The head of a serving robot, about 2 kg, sits on a steel beam, and guests will push it. Datum: floor midway between the wheels, x forward, z up, mm.

- Beam top: a plane through x −117, z 1,108.4, rising forward at 7.5°. Screws M5, 7 ahead of that point and 25 behind, y ±22; cables come up 14 behind, 25 mm hole. A thin bracket will share these screws on top.
- Head's back: a plane through x −99, z 1,174.5, leaning back 16°. It takes 3.5 mm tapping screws at y ±22, 35 and 81 up the plane; cables pass at 62, 24 mm hole.
- Ceiling camera: level base at z 1,274, centre x −172, M3 from below at y ±12, its plug between them, 10 mm.

Loads: 100 N forward at z 1,322, or 50 N backward at z 1,290, 58 mm off centre. A cover leaves y ±55 and x −195, at the foot −160. Below it, at z 1,128, the foot goes down through a window in the beam's own cover: y ±33, x −159 to −79. Yearly need: 3,000.

Three faces at three angles have to be joined, all in line, so one strip with two bends does it: a foot on the beam, a plate behind the head, and a shelf on top for the camera. The holes and both angles come from one sheet, which keeps the head square to the beam.

The forward push decides the thickness. It acts 209 mm above the lower bend and makes 21 N m there. A strip 60 mm wide and 5 mm thick has a section modulus of 60 × 5² / 6 = 250 mm³, so the stress is 84 MPa. S235 yields at 235. At 3 mm the same push would give 232 MPa, with nothing in reserve.

The strip is laser cut, bent on a brake and zinc plated. The 60 mm width leaves 18 mm beside each side of the cable hole in the plate and stays well inside the cover. In the window below, it has 3 mm on each side, so the strip can't be made wider there. The shelf ends at x = −188, clear of the cover's rear wall.

The model, in CadQuery:

```python
"""Head bracket. Foot on the crossbeam, plate behind the head, shelf for the ceiling camera.
The crossbeam lies on top of an arch, whose two uprights lean back 7.5 degrees."""

import math
import cadquery as cq

CLEAR = {2: 2.4, 3: 3.4, 4: 4.5, 5: 5.5, 6: 6.6}  # clearance holes
LEAN = 7.5
ARCH_X = 29
HEAD_AT, HEAD_TILT = (-24, 0, 1196), 16
PAD_V = 62
PAD_BACK = -78
PAD_SCREWS = [(x, PAD_V + v) for x in (22, -22) for v in (-27, 19)]
CEILING_CAMERA_X = -172
PLATE_T = 3
TUBE_B = 15
TUBE_TOP_Z = 1098
MAST_T, MAST_Y, MAST_FOOT, MAST_SHELF_Z, MAST_CABLE_A, MAST_CABLE_D = 5, 30, (-35, 16), 1274, -14, 24
MAST_SCREWS = [(a, y) for a in (7, -25) for y in (22, -22)]


def sin(degrees):
    return math.sin(math.radians(degrees))


def cos(degrees):
    return math.cos(math.radians(degrees))


def tan(degrees):
    return math.tan(math.radians(degrees))


def along(z):
    """Length up the arch's middle plane to height z."""
    return z / cos(LEAN)


ARCH = cq.Plane((ARCH_X, 0, 0), xDir=(cos(LEAN), 0, sin(LEAN)), normal=(-sin(LEAN), 0, cos(LEAN)))  # x fore and aft, z up the uprights
HEAD = cq.Plane(HEAD_AT, xDir=(0, 1, 0), normal=(cos(HEAD_TILT), 0, sin(HEAD_TILT)))
CROSS_S = along(TUBE_TOP_Z) + TUBE_B / 2 + PLATE_T  # the crossbeam's top, up the arch


def beside(points, distance):
    """The line that runs at a distance to the left of (x, y) points."""
    spots = [cq.Vector(*p) for p in points]
    ways = [(b - a).normalized() for a, b in zip(spots, spots[1:])]
    moved = []
    for spot, before, after in zip(spots, [ways[0], *ways], [*ways, ways[-1]]):
        to = spot + cq.Vector(-before.y - after.y, before.x + after.x) * (distance / (1 + before.dot(after)))
        moved.append((to.x, to.y))
    return moved


def round_bend(body, corner, radius):
    """Round the edge that runs across the robot at a corner (x, z)."""
    x, z = corner
    return body.edges("|Y").edges(cq.selectors.NearestToPointSelector((x, 0, z))).fillet(radius)


t = MAST_T
heel = ARCH.toWorldCoords((MAST_FOOT[0], 0, CROSS_S))
pad = HEAD.toWorldCoords((0, 0, PAD_BACK))
foot_z = lambda x: heel.z + (x - heel.x) * tan(LEAN)
pad_x = lambda z: pad.x - (z - pad.z) * tan(HEAD_TILT)
toe = pad_x(foot_z(0)) / (1 + tan(HEAD_TILT) * tan(LEAN))
line = [(heel.x, heel.z), (toe, foot_z(toe)), (pad_x(MAST_SHELF_Z), MAST_SHELF_Z), (CEILING_CAMERA_X - 16, MAST_SHELF_Z)]
inside = beside(line, t)

# The bent sheet; the radii of each bend are concentric
bracket = cq.Workplane("XZ").polyline([*line, *inside[::-1]]).close().extrude(MAST_Y, both=True)
for outer, inner in zip(line[1:3], inside[1:3]):
    bracket = round_bend(bracket, outer, 2 * t)
    bracket = round_bend(bracket, inner, t)

# Foot: screws and cable
foot_holes = (
    cq.Workplane(ARCH)
    .workplane(offset=CROSS_S)
    .pushPoints(MAST_SCREWS)
    .circle(CLEAR[5] / 2)
    .pushPoints([(MAST_CABLE_A, 0)])
    .circle((MAST_CABLE_D + 1) / 2)
    .extrude(t)
)

# Plate behind the head: screws and cable
pad_holes = (
    cq.Workplane(HEAD)
    .workplane(offset=PAD_BACK)
    .pushPoints(PAD_SCREWS)
    .circle(4 / 2)
    .pushPoints([(0, PAD_V)])
    .circle(MAST_CABLE_D / 2)
    .extrude(-t)
)

# Shelf: ceiling camera
shelf_holes = (
    cq.Workplane("XY", origin=(CEILING_CAMERA_X, 0, MAST_SHELF_Z))
    .pushPoints([(0, 12), (0, -12)])
    .circle(4 / 2)
    .pushPoints([(0, 0)])
    .circle(10 / 2)
    .extrude(-t)
)

result = bracket.cut(foot_holes).cut(pad_holes).cut(shelf_holes)
```
